In a driverless stacker the lift ram stands on the mast's foot plate, above a hollow cross member. The foot plate rests on two pads out at the sides; this part supports it under the ram.

From the ram's axis, x toward the forks:
- The cross member's top wall is 8 mm thick. Its upright walls have inner faces at x = -162 and x = 72.
- A bulkhead plate stands on the cross member, with its face at x = -128.
- The foot plate is 20 mm thick and covers x = -108 to 68. Its underside is 20 mm above the cross member.
- The side pads begin at y = ±190.
- The ram pushes down with up to 38 kN at every full-pressure lift.
- Dry indoor use. We need 200 a year.

Without support here, the foot plate would span 380 mm between the side pads and see over 300 MPa in its middle: 38 kN x 380 / 4 = 3.6 kNm on a section 176 mm wide and 20 mm thick. The pad fills the 20 mm gap, so the foot bears on all three pads.

The cross member's 8 mm top wall should not take the push alone in mid-span. The pad therefore runs from the bulkhead, to which it is welded, to x = 68, 4 mm short of the upright wall's inner face. If it bridged that distance by itself, it would see 38 kN x 128 x 76 / 204 = 1.8 kNm, or about 180 MPa over its 150 mm width. S355 carries that.

It is a plain rectangle of 196 x 150 mm with 8 mm corners, plasma-cut from 20 mm plate and welded down. It has no holes.

CAD program (CadQuery, mm):

```python
"""Ram pad. The origin is on the floor at the forks' heel: the ram's axis stands at x = -202, and the cross member's top is at z = 98."""

import cadquery as cq

SLAB = 20
LEG_H = 80
LEG_FOOT = 18
LEG_TOP = LEG_FOOT + LEG_H
BODY_REAR = -330
FOOT_X = (-310, -134)
RAM_PAD_HALF = 75


result = (
    cq.Workplane("XY", origin=((BODY_REAR + FOOT_X[1]) / 2, 0, LEG_TOP))
    .rect(FOOT_X[1] - BODY_REAR, 2 * RAM_PAD_HALF)
    .extrude(SLAB)
    .edges("|Z")
    .fillet(8)
)
```
